- Release paddle and hook in one, for a car armrest lid. The finger pulls it toward the pad; the hook lets go of the console.
- Datum: its pin's axis, 4 mm pin. x runs forward, height toward the bin.
- Bearing walls stand 52 mm apart.
- Console ledge: underside at height 13, free edge at x = 1.8, facing forward. Overlap at least 2 mm; clear by 0.5 mm when released.
- Finger channel in the pad: 68 mm wide, floor at height -18.5, open at x = 103.
- The case offers a rest under x = -12 at height -3, and a stop wall from x = 8 to 10.5 that can be cut to suit.
- A torsion spring round the pin fills the middle 13 mm and pushes at height 4.5, out to x = 19.
- Closing the lid must push the hook aside.
- 100 N pull at the paddle's tip; -30 to 90 °C; 120,000 a year.

I mould it in acetal, which turns on steel without grease and springs back.

The channel's floor limits the swing. With the paddle's tip about 82 mm from the pin, 14° leaves some 0.6 mm under it. The barb, 13 mm from the pin, then moves 3.2 mm. It overlaps the ledge by 2.3 mm, so it clears by 0.9 mm. The barb stands almost over the pin, so pulling at the shut lid barely turns the lever. Its outer end is a curved ramp that the ledge pushes aside on closing.

The paddle is 2.5 mm thick with a round rim for the finger. Five ribs underneath, 1.8 mm thick, keep it stiff. Four of them meet the case's wall: 100 N × 80 mm over 10.4 mm is about 770 N. Their edges alone bear on 17 mm², which makes 45 MPa. That is below acetal's yield at room temperature, about 65 MPa, but not at 90 °C, where some 30 MPa is left: a full pull in a hot car could crush the edges. So each outer pair of ribs has a cross rib where it meets the wall, as deep as they are, 1.8 mm thick, at x = 10.4 and from 14 to 22 mm off the middle. With these the lever bears on 33 mm². That brings the pressure down to about 23 MPa, which is still worth testing.

The hook is 15.5 mm wide and backed by three gussets. The gap between the ears holds the spring and lets the mould's core reach the barb.

CAD program (CadQuery, mm):

```python
"""Latch lever."""

from math import cos, pi, radians, sin, tan
import cadquery as cq

WALL, RIB, DRAFT, RIB_DRAFT = 2.5, 1.3, 1, 0.6
LEVER_Y, LEVER_TOP, LEVER_GAP, LEVER_L, LEVER_R = 25.5, 7, 12, 79.5, 12
LEVER_UNDER = LEVER_TOP - WALL
BEAD_X, BEAD_Y, BEAD_R, BEAD_Z = 9, 22.2, 3.2, 6.6
SCOOP = [(43, 0), (58, 4.5), (74, -2.5)]  # x and rise at its start, crest and end
HOOK_W, HOOK_X, HOOK_TOP, BARB_Z, STEM_X = 15.5, (-0.5, 7), 17, 13, 3.3  # the barb swings 3.2, off a ledge of 2 to 2.6
RAMP_RUN, RAMP_R = 3, 6.7  # the ramp steepens toward the barb's tip, and shuts with an even 35 to 40 N
TAIL_X, TAIL_Z = -12, (-3, 1.5)
KEELS_Y, KEEL_T, KEEL_Z = (14.6, 18.4), 1.8, -3.5  # ribs under the paddle, which meet its stop
KEEL, TIES_X = [(2, -6), (7, KEEL_Z), (32, KEEL_Z), (56, 0), (71, 5)], (22, 29, 36)  # their lower edge (x, z) and cross ribs
STOP_X, STOP_Y = 10.4, (15, 21)  # a cross rib on each outer pair, which widens its bearing on the stop
LATCH_BORE = 4.2
WIRE = 1.8
COIL_TURNS = 5.5
COIL_PITCH = 2
SPRING_LEGS = (11, 19)
COIL_L = COIL_TURNS * COIL_PITCH
SEAT_W = WIRE + 0.4


def box(x0, x1, y0, y1, z0, z1, taper=0):
    """A box raised or sunk from z0 to z1; it narrows on the way by taper."""
    way = (0, 0, 1 if z1 > z0 else -1)
    plane = cq.Plane(((x0 + x1) / 2, (y0 + y1) / 2, z0), (1, 0, 0), way)
    return cq.Workplane(plane).rect(abs(x1 - x0), abs(y1 - y0)).extrude(abs(z1 - z0), taper=taper)


def rib(x0, x1, y0, y1, z0, z1, thick=RIB):
    """A rib along x or y, from its root at z0 to its top at z1."""
    half = thick / 2 + abs(z1 - z0) * tan(radians(RIB_DRAFT)) / 2
    return box(x0 - half, x1 + half, y0 - half, y1 + half, z0, z1, RIB_DRAFT)


def rise(x):
    """The height of the paddle's rim over its straight part: it follows the scoop in one smooth line."""
    (x0, z0), (x1, z1) = [(SCOOP[0][0] - 4, 0), SCOOP[1]] if x < SCOOP[1][0] else [SCOOP[1], (SCOOP[2][0] + 3, SCOOP[2][1])]
    return z0 + (z1 - z0) * (1 - cos(pi * min(max((x - x0) / (x1 - x0), 0), 1))) / 2


def below_scoop(z, x0=0):
    """All that lies under the paddle's line at height z, from x0 forward."""
    start, crest, end = [(x, z + h) for x, h in SCOOP]
    return (
        cq.Workplane("XZ")
        .moveTo(*start)
        .threePointArc(crest, end)
        .lineTo(130, end[1])
        .lineTo(130, -40)
        .lineTo(x0, -40)
        .lineTo(x0, z)
        .close()
        .extrude(60, both=True)
    )


def lever_hollows():
    """The gap between the ears, which runs up to the barb, and the hollow in each ear."""
    ear = box(-4.5, BEAD_X + 1, LEVER_GAP + WALL, LEVER_Y - WALL, -LEVER_TOP - 1, LEVER_UNDER, DRAFT)
    ear = ear.faces(">Z").edges("<X").fillet(4)
    return [box(-20, STEM_X + 0.3, -LEVER_GAP - 0.2, LEVER_GAP + 0.2, -LEVER_TOP - 1, BARB_Z, DRAFT), ear, ear.mirror("XZ")]


corner = LEVER_L - LEVER_R
side = [(x, BEAD_Y) for x in range(BEAD_X, int(corner), 3)]
side += [(corner + LEVER_R * sin(radians(a)), BEAD_Y - LEVER_R * (1 - cos(radians(a)))) for a in range(0, 91, 15)]
side += [(LEVER_L, y) for y in (7, 3.5)]
path = [(x, y, BEAD_Z + rise(x)) for x, y in side + [(LEVER_L, 0)] + [(x, -y) for x, y in side[::-1]]]
rim = cq.Workplane("XY").spline(path, tangents=[(1, 0, 0), (-1, 0, 0)])
bead = (
    cq.Workplane("YZ", origin=(BEAD_X, 0, 0))
    .moveTo(BEAD_Y, BEAD_Z)
    .circle(BEAD_R)
    .sweep(rim, transition="transformed", auxSpine=rim.translate((0, 0, 10)))
)
paddle = (
    cq.Workplane("XY", origin=(STEM_X - 1, 0, -5))
    .box(LEVER_L - STEM_X + 1, 2 * BEAD_Y, 20, centered=(False, True, False))
    .edges("|Z and >X")
    .fillet(LEVER_R)
    .intersect(below_scoop(LEVER_TOP))
    .union(bead)
    .cut(below_scoop(LEVER_UNDER))
)

tip, back = HOOK_X
hook = (
    cq.Workplane("XZ")
    .moveTo(tip, BARB_Z + 0.5)
    .radiusArc((tip + RAMP_RUN, HOOK_TOP), RAMP_R)
    .lineTo(back - 0.7, HOOK_TOP)
    .lineTo(back, LEVER_TOP)
    .lineTo(tip, LEVER_TOP)
    .close()
    .extrude(HOOK_W, both=True)
    .edges("|Y and >Z")
    .fillet(1.2)
    .intersect(box(-5, 15, -HOOK_W / 2, HOOK_W / 2, LEVER_TOP, HOOK_TOP + 1, DRAFT))
)
for y in (-6, 0, 6):
    gusset = box(HOOK_X[1] - 1, HOOK_X[1] + 4, y - 0.9, y + 0.9, LEVER_TOP, LEVER_TOP + 6.5, DRAFT)
    hook = hook.union(gusset.faces(">Z").edges(">X").fillet(3.5))

# four run from the bore to under the scoop; cross ribs tie a fifth between them
keels = rib(SPRING_LEGS[0] + 4, LEVER_L, 0, 0, LEVER_TOP + SCOOP[1][1], KEEL_Z, KEEL_T)
for x in TIES_X:
    keels = keels.union(rib(x, x, -KEELS_Y[1], KEELS_Y[1], LEVER_TOP, KEEL_Z, KEEL_T))
for keel_y in KEELS_Y:
    for y in (-keel_y, keel_y):
        keels = keels.union(rib(-LEVER_TOP, LEVER_L, y, y, LEVER_TOP + SCOOP[1][1], -LEVER_TOP, KEEL_T))
stop_rib = rib(STOP_X, STOP_X, *STOP_Y, LEVER_TOP, KEEL_Z, KEEL_T)
keels = keels.union(stop_rib).union(stop_rib.mirror("XZ"))
keel_outline = (
    cq.Workplane("XZ")
    .polyline(KEEL + [(KEEL[-1][0], HOOK_TOP), (KEEL[0][0], HOOK_TOP)])
    .close()
    .extrude(LEVER_Y, both=True)
    .union(cq.Workplane("XZ").circle(LEVER_TOP - 0.5).extrude(LEVER_Y, both=True))
)
keels = keels.intersect(keel_outline).intersect(below_scoop(LEVER_TOP - 1, -LEVER_TOP))

lever = (
    cq.Workplane("XZ")
    .moveTo(0, LEVER_TOP)
    .threePointArc((-LEVER_TOP * sin(pi / 4), -LEVER_TOP * sin(pi / 4)), (LEVER_TOP, 0))
    .lineTo(7.3, LEVER_UNDER)
    .lineTo(BEAD_X, LEVER_UNDER)
    .lineTo(BEAD_X, LEVER_TOP)
    .close()
    .extrude(LEVER_Y, both=True)
    .union(box(TAIL_X, 0, -LEVER_Y, LEVER_Y, *TAIL_Z))
    .cut(box(0, BEAD_X + 1, -LEVER_GAP, LEVER_GAP, -LEVER_TOP - 1, LEVER_UNDER))
    .union(paddle)
    .union(hook)
)
for side in -1, 1:  # a groove for the spring's leg
    y = COIL_L / 2 + side * (SEAT_W + RIB) / 2
    lever = lever.union(rib(SPRING_LEGS[0] + 3, SPRING_LEGS[1] + 1, y, y, LEVER_UNDER, LEVER_UNDER - WIRE))
for hollow in lever_hollows():
    lever = lever.cut(hollow)
lever = lever.union(keels)
lever = lever.cut(cq.Workplane("XZ").circle(LATCH_BORE / 2).extrude(LEVER_Y, both=True))

result = lever
```
